- A middle gear in a toy car's wheel drive, free on a fixed 2 mm steel pin. It slows the motion 3.2 times and passes it on.
- All teeth: module 0.5, 20°. x runs along the pin from the car's centre.
- Walls face the gear at x 0.7 and 13.4.
- Driven by: a 10-tooth nylon pinion, x 4.5 to 8.15, 10.5 mm away, profile shift +0.3. A larger wheel on the same shaft ends at x 4.5.
- Drives: a 34-tooth nylon wheel, x 9.2 to 12.2, 11 mm away, shift -0.3. Its 3.6 mm hub fills the space from there to the centre wall.
- Speed 1,160 rpm; up to 33 mN m at stall, in both directions, greased.
- 400,000 a year, fitted without adjustment.

The centre distances fix the teeth. A 10-tooth pinion 10.5 mm away needs a 32-tooth wheel, which gives the 3.2:1. A 34-tooth wheel 11 mm away needs a 10-tooth pinion. Both are moulded in one piece, so no press fit has to carry the torque. Acetal runs well against the nylon neighbours.

At stall the small pinion's teeth carry 33/2.5 = 13 N. Its profile is shifted by +0.3 to thicken the roots, which leaves 0.97 mm of wall over the 2.1 mm bore. The wheel has the opposite shift.

The wheel lies at x 5.5 to 8, 1 mm or more from the wheels that pass on either side. The pinion runs on to 13.15 and a 4.4 mm hub back to 0.95, so the walls locate the gear with 0.25 mm of float each way. The wheel is thinned to a 1.4 mm web. A shallow groove across the pinion's end keeps the gate mark off the thrust face.

The model, in CadQuery:

```python
"""Second gear, drawn along z: z here is the brief's x, along the pin from the car's centre."""

import math
import cadquery as cq

RIB_DRAFT = 0.6
MODULE, PRESSURE_ANGLE, SHIFT, BACKLASH = 0.5, 20, 0.3, 0.1
STAGES = [(8, 28), (10, 32), (10, 34)]  # teeth of pinion and wheel
CENTRE_WALL, END_PLAY = 1.4, 0.25  # every gear floats this much each way, and passing wheels stand 1 or more apart
HUB_X = CENTRE_WALL / 2 + END_PLAY
SECOND_X = (HUB_X, 5.5, 8, 13.15)  # hub, wheel, pinion, end
PIN_D = 2
GEAR_HUB_D = 4.4
GEAR_WEB, GEAR_RIM = 1.4, 1.8  # the rim counts from the pitch circle
GATE_GROOVE_W, GATE_GROOVE_DEPTH = 1.4, 0.5  # sinks the gate's mark under a compound gear's thrust face
LEAD_IN = 0.25  # chamfer of the gears' bores and hubs and of the shafts' seats
BEARING = 0.1


def slope(degrees):
    return math.tan(math.radians(degrees))


def peg(d, z0, z1, draft=RIB_DRAFT):
    """A round boss or core pin, d across at z0, narrowing toward z1."""
    length = abs(z1 - z0)
    cone = cq.Solid.makeCone(d / 2, d / 2 - length * slope(draft), length, cq.Vector(0, 0, z0), cq.Vector(0, 0, z1 - z0))
    return cq.Workplane(obj=cone)


def teeth(count, shift, z):
    """The outline of an involute spur gear at height z. On +x a pinion has a tooth and a wheel a gap."""
    alpha, pitch = math.radians(PRESSURE_ANGLE), MODULE * count / 2
    addendum, dedendum = (1, 1.25) if count >= 10 else (0.9, 1.2)  # with fewer teeth the tips would be pointed
    base, tip, root = pitch * math.cos(alpha), pitch + MODULE * (shift + addendum), pitch + MODULE * (shift - dedendum)
    involute = lambda angle: math.tan(angle) - angle
    half = lambda r: (MODULE * (math.pi / 2 + 2 * shift * math.tan(alpha)) - BACKLASH / 2) / (2 * pitch) + involute(alpha) - involute(math.acos(min(base / r, 1)))
    low = max(base, root)
    radii = [low + (tip - low) * f for f in (0, 0.15, 0.5, 1)]
    gap = 2 * math.pi / count - half(low)
    turn = 0 if shift > 0 else math.pi / count
    outline = cq.Workplane("XY", origin=(0, 0, z))
    for k in range(count):
        middle = turn + 2 * math.pi * k / count
        at = lambda r, angle: (r * math.cos(angle + middle), r * math.sin(angle + middle))
        outline = (
            outline.spline([at(r, -half(r)) for r in radii])
            .lineTo(*at(tip, half(tip)))
            .spline([at(r, half(r)) for r in radii[::-1]])
        )
        if root < low:
            outline = outline.lineTo(*at(root, half(low) * 1.1)).lineTo(*at(root, gap - half(low) * 0.1))
        outline = outline.lineTo(*at(low, gap))
    return outline.close()


def gear_recess(count, hub_d, face, back):
    """Thins a wheel to a web between its hub and its rim."""
    return peg(MODULE * count - 2 * GEAR_RIM, face, back - GEAR_WEB, 5).cut(peg(hub_d + 0.2, face, back, -5))


stage = 1
places = SECOND_X

hub, wheel, pinion, end = places
gate_groove = cq.Workplane("XY", origin=(0, 0, end - GATE_GROOVE_DEPTH)).box(
    MODULE * STAGES[stage + 1][0], GATE_GROOVE_W, GATE_GROOVE_DEPTH, centered=(False, True, False)
)
result = (
    teeth(STAGES[stage][1], -SHIFT, wheel)
    .extrude(pinion - wheel)
    .union(teeth(STAGES[stage + 1][0], SHIFT, pinion).extrude(end - pinion))
    .union(peg(GEAR_HUB_D, wheel, hub))
    .faces("<Z")
    .edges()
    .chamfer(LEAD_IN)
    .cut(gear_recess(STAGES[stage][1], GEAR_HUB_D, wheel, pinion))
    .faces(">Z")
    .workplane(origin=(0, 0, end))
    .cskHole(PIN_D + BEARING, PIN_D + BEARING + 2 * LEAD_IN, 90)
    .cut(gate_groove)
)
```
